Inside a mine robot's sealed hull a 27 kg battery stands on four feet, and on one of the hull's lids an instrument tower of about 13 kg, its weight centred some 420 mm up, stands on four more, 46 mm apart lengthwise. Every foot raises its load 32 mm above a steel plate that mustn't be pierced, and takes an M6 screw that reaches 8 mm into it. Behind each of the tower's two rear feet, 20.2 mm away between centres, sits an M8 lid screw with a 13 mm head. The robot drives over rough floors, so allow three times the battery's weight, and 1 g lengthwise on the tower; the year's need is 320.

A solid post welded to the plate gives a thread without a hole through the wall. Mild steel is enough: three times the battery's weight is 27 x 9.81 x 3 = 795 N, about 200 N a foot, and the tower pulls at a foot with 13 x 9.81 x 420 / (2 x 46) = 580 N. It welds readily.

The post is cut from 22 mm bright bar, so the outside needs no turning; only the ends are faced to 32 mm and chamfered by 0.5 mm. The diameter leaves 8 mm of metal round the M6 thread and a weld 69 mm long round the foot. The tower's two rear feet are the exception: only 20.2 - 11 - 6.5 = 2.7 mm lies between post and lid screw head, and a 3 mm fillet would keep the head from seating. So their weld leaves out 15 mm on that side; the other 54 mm, 2.1 mm thick at the throat, bear the 580 N at about 5 N/mm². The model is the bare post, without any weld, so a weld note in the program calls for the gap. The thread is 11 mm deep with the drill going to 13, so the screw can't bottom and 19 mm stays solid above the plate. One length serves both battery and tower.

CAD program (build123d, mm):

```python
"""Weld boss."""

import math
from functools import cache
from build123d import *

PITCH = {3: 0.5, 4: 0.7, 5: 0.8, 6: 1, 8: 1.25, 10: 1.5, 12: 1.75}  # ISO coarse threads
KEEL_LOW = 32
BOSS_HEIGHT = KEEL_LOW
CENTRE = ((0, 0),)


def bevelled(corners):
    """A corner (u, v, c) becomes a chamfer of c."""
    out = []
    for before, corner, after in zip(corners[-1:] + corners[:-1], corners, corners[1:] + corners[:1]):
        here = Vector(*corner[:2])
        ends = [here + (Vector(*other[:2]) - here).normalized() * corner[2] for other in (before, after)] if len(corner) > 2 else [here]
        out += [(p.X, p.Y) for p in ends]
    return out


def turned(*corners, on=Plane.XY, mode=Mode.ADD):
    """Revolves a half section of (diameter, z) or (diameter, z, chamfer)."""
    with BuildSketch(Plane(on.origin, on.x_dir, -on.y_dir)) as section:
        Polygon(*bevelled([(c[0] / 2, *c[1:]) for c in corners]), align=None)
    revolve(section.sketch, Axis(on.origin, on.z_dir), mode=mode)


def rod(d, z0, z1, spots=CENTRE, on=Plane.XY, mode=Mode.ADD):
    with BuildSketch(on.offset(z0)) as plan:
        with Locations(*spots):
            Circle(d / 2)
    extrude(plan.sketch, z1 - z0, dir=on.z_dir, mode=mode)


def bore(d, z0, z1, spots=CENTRE, on=Plane.XY):
    rod(d, z0, z1, spots, on, Mode.SUBTRACT)


def tapped(m, z, depth, spots=CENTRE, on=Plane.XY):
    """Blind threads from level z downward (upward for a negative depth), with the tap drill two pitches deeper."""
    bore(m, z, z - depth, spots, on)
    bore(m - PITCH[m], z, z - depth - math.copysign(2 * PITCH[m], depth), spots, on)


def pillar(d, height, m, depth):
    with BuildPart() as part:
        turned((0, 0), (d, 0, 0.5), (d, height, 0.5), (0, height))
        tapped(m, height, depth)
    return part.part


@cache
def make_weld_boss():  # weld: 3 mm fillet round the foot; at the tower's two rear feet leave out 15 mm facing the lid screw
    return pillar(22, BOSS_HEIGHT, 6, 11)


result = make_weld_boss()
```
